This part joins a pipette's removable cylinder to its drive chassis and keeps the piston rod from turning. 10,000 a year.

Heights are from the cylinder's upper end face.
- Cylinder: M21 x 1 thread, to engage over 5 mm below the datum.
- Piston spring, 11.7 mm outside: pushes up at 3 mm with up to 13 N.
- Ejector spring, 15.4 mm inside, 17 mm outside: stands at 1.5 mm.
- Rod: 8.8 mm, with two opposite lugs 2.8 mm wide, reaching 6.8 mm from the axis and travelling between 14.5 and 49 mm.
- Ejector slide: bore 15.2 mm, with keys 2.7 mm wide in line with the lugs; they must stop at 12 mm.
- Chassis: socket 14.2 mm across, 6 mm deep, ending at 49 mm against a bearing 10 mm across, which must be shut in. It has two opposite 1.9 mm holes at 46.2 mm, square to the lugs.

A collar with a 23.6 mm bore surrounds the lower end. Tips push up and pull down with 30 N. Air behind the piston must escape.

Rod lugs and ejector keys lie in line, so one pair of slots guides both. The slots are 3 mm wide at the foot, 12 mm above the datum, where the keys land as a hard stop. They stay open at the top and widen to 3.8 mm, so that the mould's core can leave. The price is a little twist of the rod high in its stroke. Air from behind the piston escapes through them too.

The tube is moulded in glass-filled PBT for stiffness, since the slots divide it into two legs. A screw through each chassis hole bites into a leg. With 30 N of pull, each carries 15 / (1.7 x 2.4) = 3.7 MPa on the plastic.

The upper end has a 9.1 mm bore, which clears the rod yet covers the rim of the 10 mm bearing. The spring's 13 N runs up the tube to that bearing and bypasses the screws.

The foot widens to 23.4 mm for the cylinder's thread. Its roof, 1.5 mm thick, carries the ejector spring.

The part in CadQuery (millimetres):

```python
"""Guide tube, upright. z = 0 is its lower end, 5 mm below the cylinder's upper end face.

TUBE_Z, SLIDE_Z and CHASSIS_Z are heights over the end of the pipette's tip.
"""

from math import radians, tan
import cadquery as cq

DRAFT = 0.6
TUBE_Z = 195.5
SLIDE_Z = 206.5
CHASSIS_Z = 249.5
EJECT = 4
CYLINDER_THREAD = 21
ROD_D = 8.8
TUBE_D, TUBE_L, SOCKET_L, SLOT_W, TUBE_SEAT = 14, CHASSIS_Z - TUBE_Z, 5, 3, 8
SLIDE_SEAT = 10
TUBE_SCREW_Z = -2.8
PILOT = 1.35


def lean(length):
    return length * tan(radians(DRAFT))


def revolved(*profile):
    """Turns the profile of (radius, z) about z."""
    return cq.Workplane("XZ").polyline(profile).close().revolve(360, (0, 0, 0), (0, 1, 0))


r, bore, roof = TUBE_D / 2, ROD_D / 2 + 0.15, SOCKET_L + 1.5
slot_foot = SLIDE_Z + SLIDE_SEAT - EJECT - TUBE_Z
tube = revolved((11.7, 0), (11.7 - lean(roof), roof), (r + lean(TUBE_L - roof), roof), (r, TUBE_L), (bore, TUBE_L),
                (bore + lean(TUBE_L - TUBE_SEAT), TUBE_SEAT), (6, TUBE_SEAT), (6.1, SOCKET_L), (CYLINDER_THREAD / 2, SOCKET_L), (CYLINDER_THREAD / 2, 0))
slot = cq.Workplane("XY").workplane(offset=slot_foot).rect(SLOT_W, 2 * TUBE_D).extrude(TUBE_L, taper=-DRAFT)
screw_hole = cq.Workplane("YZ").center(0, TUBE_L + TUBE_SCREW_Z).circle(PILOT / 2).extrude(TUBE_D, both=True)

result = tube.cut(slot).cut(screw_hole)
```
